The shell forms the deck and both sides of a robot's drive base. Disinfectant may drip on it. Datum: plan centre at the base's underside; x rearward, y right, z up, in mm.
- Base outline: 540 × 360, deck at z 240. A separate nose with R20 corners closes the front up to z 95 and reaches back to x −240, flush outside.
- A scanner looks out between z 95 and 145, from the front back to x −25 on both sides.
- Above that opening a separate folded sheet closes the front between the sides, flush with their edges at x −270 and z 145; its bend there is R3 outside, and the sides' corners follow it.
- The deck carries a full atomizer and a screen arch, about 270 N together.
- Atomizer tray: M5 screws at x −155/185, y −155/0/155. Two more M5 at (−186, ±165).
- Arch: M6 bolts from below at (253.5, ±135).
- Sealing grommets: for 20 holes at (63, −112) and (175, −72); for an 18 hole at (254.5, 0).
- 500 a year, painted white like its neighbours.

Liquid can fall on the deck, so deck and sides are one folded sheet with no seam along the two long edges. Laser cutting and two bends need no special tool at 500 a year. The sheet is 1.5 mm DC01, bent at an inside radius of 1.5 mm. The two sides stiffen the deck, and four of the six tray screws stand only 25 mm from them.

The scanner's opening is cut through both sides, 50 mm high and 245 mm long, with R2 corners at its closed end. Below it the first 30 mm of each side is left out. The nose fills that gap, so its seam lies on the flat side, 10 mm behind the end of the rounded corner.

The M5 points are 6.4 mm holes for clinch nuts, because 1.5 mm sheet is too thin for a sound M5 thread. The arch holes are 8 mm for M6 bolts, which leaves 1 mm all round to line the arch up.

The part in build123d (millimetres):

```python
"""Shell."""

from math import radians, tan
from build123d import *

BASE_L = 540
BASE_W = 360
BASE_H = 240
SKIN = 1.5
END, SIDE = BASE_L / 2, BASE_W / 2
SLOT_LOW = 95
SLOT_HIGH = 145
SLOT_END = -25
SLOT_R = 2
NOSE_SEAM = -240
SPARE_SCREWS = [(-186, y) for y in (-165, 165)]
CLINCH_HOLE = {3: 4.2, 4: 5.4, 5: 6.4}
GROMMET_HOLE = 20
HEAD_LEAD_HOLE = 18
TRAY_SCREWS = [(x, y) for x in (-155, 185) for y in (-155, 0, 155)]
LEAN = 3
ARCH_X = 254.5
LOW_RAIL_H = 20
ARCH_BOLT_Y = 135
ATOM_X = 33
OVERFLOW_AT = (142, -72)
ATOM_LEAD_AT = (30, -112)
CUT = Mode.SUBTRACT
ON_BASE = (Align.CENTER, Align.CENTER, Align.MIN)
LOW_RAIL_X = ARCH_X - LOW_RAIL_H * tan(radians(LEAN))
ARCH_BOLTS = [(LOW_RAIL_X, y) for y in (-ARCH_BOLT_Y, ARCH_BOLT_Y)]
OVERFLOW = (ATOM_X + OVERFLOW_AT[0], OVERFLOW_AT[1])
DECK_LEAD = (ATOM_X + ATOM_LEAD_AT[0], ATOM_LEAD_AT[1])


def pins(d, places, start, end, plane=Plane.XY, mode=Mode.ADD):
    with Locations(*[plane.location * Pos(u, v, min(start, end)) for u, v in places]):
        Cylinder(d / 2, abs(end - start), align=ON_BASE, mode=mode)


def holes(d, places, start, end, plane=Plane.XY):
    pins(d, places, start, end, plane, CUT)


def outline(points, plane=Plane.XY):
    """A polygon; a third number rounds that corner."""
    with BuildSketch(plane) as shape:
        turn = sum(a[0] * b[1] - b[0] * a[1] for a, b in zip(points, [*points[1:], points[0]]))
        Polygon(*[p[:2] for p in (points if turn > 0 else points[::-1])], align=None)
        for p in points:
            if len(p) > 2:
                fillet(shape.vertices().sort_by_distance((*p[:2], 0))[0], p[2])
    return shape.sketch


def folded(points, t, r, plane):
    """The section of a sheet whose outer face runs through the points, with the metal on its left and inside radius r."""
    ways = [(Vector(*b) - Vector(*a)).normalized() for a, b in zip(points, points[1:])]
    near, far = [], []
    for p, a, b in zip(points, [ways[0], *ways], [*ways, ways[-1]]):
        q = Vector(*p) + Vector(-a.Y - b.Y, a.X + b.X) * t / (1 + a.dot(b))
        turn = a.cross(b).Z
        radii = [(), ()] if abs(turn) < 1e-9 else [(r + t,), (r,)] if turn > 0 else [(r,), (r + t,)]
        near.append((*p, *radii[0]))
        far.append((q.X, q.Y, *radii[1]))
    return outline(near + far[::-1], plane)


with BuildPart() as part:
    extrude(folded([(SIDE, 0), (SIDE, BASE_H), (-SIDE, BASE_H), (-SIDE, 0)], SKIN, SKIN, Plane.YZ), amount=END, both=True)
    slot = [(-END - 1, -1), (NOSE_SEAM, -1), (NOSE_SEAM, SLOT_LOW), (SLOT_END, SLOT_LOW, SLOT_R), (SLOT_END, SLOT_HIGH, SLOT_R), (-END, SLOT_HIGH, 2 * SKIN), (-END, SLOT_HIGH + 9), (-END - 1, SLOT_HIGH + 9)]
    extrude(outline(slot, Plane.XZ), amount=BASE_W, both=True, mode=CUT)
    holes(CLINCH_HOLE[5], TRAY_SCREWS + SPARE_SCREWS, BASE_H - SKIN, BASE_H)
    holes(8, ARCH_BOLTS, BASE_H - SKIN, BASE_H)
    holes(GROMMET_HOLE, [DECK_LEAD, OVERFLOW], BASE_H - SKIN, BASE_H)
    holes(HEAD_LEAD_HOLE, [(ARCH_X, 0)], BASE_H - SKIN, BASE_H)

result = part.part
```
